A small toothed belt in a robot's forearm is tightened by sliding its motor plate. This part holds the bolt that pushes the plate.

- Stands on a flat aluminium land, 10 mm thick, which may be tapped.
- The plate slides on the same land. It is 7 mm thick, and its edge faces the block 18 mm from the block's middle, ±3 mm of travel.
- The push is on the belt's centre line, up to 200 N.
- The pushing bolt is M4 × 30 with a hexagon head and a lock nut, turned with a spanner from the side away from the plate. The land is recessed there, starting 6 mm from the block's middle.
- A cover leaves 25 mm of height.
- Set at assembly and at belt changes. 400 a year.

The bolt's thread is used again at every belt change, so the block is steel and not aluminium. It is milled from C45 bar, 12 × 26 × 9 mm.

The M4 thread runs right through the 12 mm thickness, three diameters of engagement. Its axis is 4.5 mm above the land, so the bolt's end meets the 7 mm plate edge within its thickness.

Two M4 screws hold the block down, 8 mm to either side of the bolt. That leaves 3.75 mm of steel between the crossing holes. The tipping moment is only 200 N × 4.5 mm = 0.9 N m, which two screws carry easily.

The 12 mm thickness ends exactly where the land's recess begins, so the spanner reaches both head and lock nut. With a 3.2 mm nut, the 30 mm bolt pushes the plate through all but the last 0.2 mm of its travel. At 9 mm high, the block stays far below the cover.

CAD program (CadQuery, mm):

```python
"""Tension block."""

import cadquery as cq

CLEAR = {3: 3.4, 4: 4.5, 5: 5.5, 6: 6.6, 8: 9, 10: 11, 12: 13.5, 16: 18}

TENSION_H, TENSION_AXIS = 9, 4.5

block = (
    cq.Workplane("XY")
    .rect(12, 26)
    .extrude(TENSION_H)
    .edges("|Z")
    .fillet(2)
    .faces(">Z")
    .workplane()
    .pushPoints([(0, -8), (0, 8)])
    .hole(CLEAR[4])
)

tapped = cq.Workplane("YZ", origin=(0, 0, TENSION_AXIS)).circle(4 / 2).extrude(12, both=True)

result = block.cut(tapped)
```
